- Slides on a stool's centre tube and ties three folding braces together; a hand screw locks it.
- Datum: tube axis, with z = 0 at the brace pivots and angles from the screw.
- Plastic liner inside: 31.1 mm outside, with a 40 mm flange whose underside is at z = 8.5. Its snap barb, 33 mm across, catches at z = −11.3. Toward the screw it has a raised flat for the pad to bear on, 12 mm wide and 16.6 mm from the axis, from z = 8.5 down to −7.5.
- Braces: at 60, 180 and 300 degrees, 4 mm thick, with 7.5 mm end radius. They turn on 5 mm rivets at radius 33 mm, from level to hanging straight down, and each pulls up to 730 N.
- Lock screw: M8, radial at z = 0. It presses a steel pad, 12 wide, 16 tall and 2.5 mm thick, whose inner face is 16.6 mm from the axis. Thrust 1,900 N, at times 3,100 N.
- The pad must not fall out.
- Visible, handled, damp; 20,000 a year.

Three forks, a pocket and a boss on one ring call for a casting. Zinc casts thin cheeks cleanly, takes a tapped thread and can be chromed. The die parts at the pivots, so the outside and the bore draft away from z = 0, and a side core forms the screw hole.

The bore is 31.4 mm at the middle and opens to 32.05 mm at the bottom, so the liner's 33 mm barb still catches about 0.5 mm all round. The ring is 19.5 mm long, which leaves the snap 0.3 mm of room.

Each fork has a 4.4 mm slot between 3.5 mm cheeks. At 730 N the rivet bears on them with 730 / (2 × 3.5 × 5) = 21 MPa. The slot's root is cut back to about 22.5 mm from the axis, 3 mm clear of the brace's round end.

The pad drops into a pocket from above, and the liner's flange then shuts it in. The boss runs out to 34.5 mm and gives the M8 screw about 15 mm of thread.

CAD program (CadQuery, mm):

```python
"""Collar."""

from math import radians, tan
import cadquery as cq

DRAFT, CORE_DRAFT = 1.2, 2
LEG_WAYS = (60, 180, 300)
LOCK_WAY = 120
BAR_W, BAR_T = 15, 4
RIVET_HOLE = 5.1
PIVOT_PLAY = 0.2
COLLAR_PIVOT_R = 33
COLLAR_D, COLLAR_TOP, COLLAR_BOTTOM, CLEVIS_REACH, CHEEK_T, CLEVIS_H, COLLAR_EDGE_R = 40, 8.5, -11, 41.5, 3.5, 17, 2
COLLAR_BORE, COLLAR_DRAFT, LOCK_BOSS_D, LOCK_BOSS_R = 31.4, 1.7, 16, 34.5
SLIDE_PLAY = 0.3
PAD_W = 12
PAD_H = 16
PAD_T = 2.5
PAD_X = 16.6
PAD_WALL = 4
LOCK_SCREW = (8, 25)
PAD_BACK = PAD_X + PAD_T + SLIDE_PLAY
CLEVIS_GAP = BAR_T + 2 * PIVOT_PLAY


def lean(depth, draft=DRAFT):
    return abs(depth) * tan(radians(draft))


def turned(*outline):
    """A solid of revolution about z, from (radius, height) corners."""
    return cq.Workplane("XZ").polyline(outline).close().revolve(360, (0, 0, 0), (0, 1, 0))


def drafted(x0, x1, y0, y1, z0, z1, draft=DRAFT, radius=0):
    """A block that has its full size at z0 and narrows toward z1."""
    outline = cq.Sketch().rect(x1 - x0, y1 - y0)
    if radius:
        outline = outline.vertices().fillet(radius)
    block = (
        cq.Workplane("XY", origin=((x0 + x1) / 2, (y0 + y1) / 2, z0))
        .placeSketch(outline)
        .extrude(abs(z1 - z0), taper=draft)
    )
    return block if z1 > z0 else block.mirror("XY", (0, 0, z0))


def waisted(d, z0, waist, z1, draft):
    """A bore that two cores make, which meet where it is d across; a barrel, if the draft is negative."""
    return turned((0, z0), (d / 2 + lean(waist - z0, draft), z0), (d / 2, waist), (d / 2 + lean(z1 - waist, draft), z1), (0, z1))


def pad_pocket():
    """Holds the lock pad, and keys the liner by its flat"""
    half = PAD_W / 2 + SLIDE_PLAY + lean(PAD_H, COLLAR_DRAFT)
    return drafted(0, PAD_BACK + lean(PAD_H, COLLAR_DRAFT), -half, half, COLLAR_TOP, -PAD_H / 2, COLLAR_DRAFT, 0.8)


def collar_blank():
    """The collar as cast, but for the lock screw's hole; that lies along +x."""
    r, half = COLLAR_D / 2, CLEVIS_GAP / 2 + CHEEK_T
    clevis = (
        drafted(0, CLEVIS_REACH, -half, half, 0, CLEVIS_H / 2)
        .union(drafted(0, CLEVIS_REACH, -half, half, 0, -CLEVIS_H / 2))
        .faces("|Z").edges(">X").fillet(3)
    )
    # The gap is widest at its open ends and narrows toward the middle
    flare = lean(CLEVIS_H, CORE_DRAFT)
    gap = CLEVIS_GAP / 2 + flare
    for z in (CLEVIS_H, -CLEVIS_H):
        clevis = clevis.cut(drafted(r + 2.5 - flare, 2 * CLEVIS_REACH + flare, -gap, gap, z, 0, CORE_DRAFT))

    collar = (
        turned((0, COLLAR_BOTTOM), (r - lean(COLLAR_BOTTOM), COLLAR_BOTTOM), (r, 0), (r - lean(COLLAR_TOP), COLLAR_TOP), (0, COLLAR_TOP))
        .faces("<Z").edges().fillet(COLLAR_EDGE_R)
    )
    for way in LEG_WAYS:
        collar = collar.union(clevis.rotate((0, 0, 0), (0, 0, 1), way - LOCK_WAY))
    collar = collar.union(cq.Workplane("YZ").circle(LOCK_BOSS_D / 2).extrude(LOCK_BOSS_R))
    for z in (COLLAR_TOP, COLLAR_BOTTOM):
        collar = collar.union(drafted(0, PAD_BACK + PAD_WALL, -PAD_W / 2 - PAD_WALL - 0.5, PAD_W / 2 + PAD_WALL + 0.5, 0, z, radius=2))
    return (
        collar
        .cut(waisted(COLLAR_BORE, COLLAR_BOTTOM, 0, COLLAR_TOP, COLLAR_DRAFT))
        .cut(pad_pocket())
    )


collar = collar_blank().cut(cq.Workplane("YZ").circle(LOCK_SCREW[0] / 2).extrude(LOCK_BOSS_R))
rivet = cq.Workplane("XZ").center(COLLAR_PIVOT_R, 0).circle(RIVET_HOLE / 2).extrude(BAR_W / 2, both=True)
for way in LEG_WAYS:
    collar = collar.cut(rivet.rotate((0, 0, 0), (0, 0, 1), way - LOCK_WAY))

result = collar
```
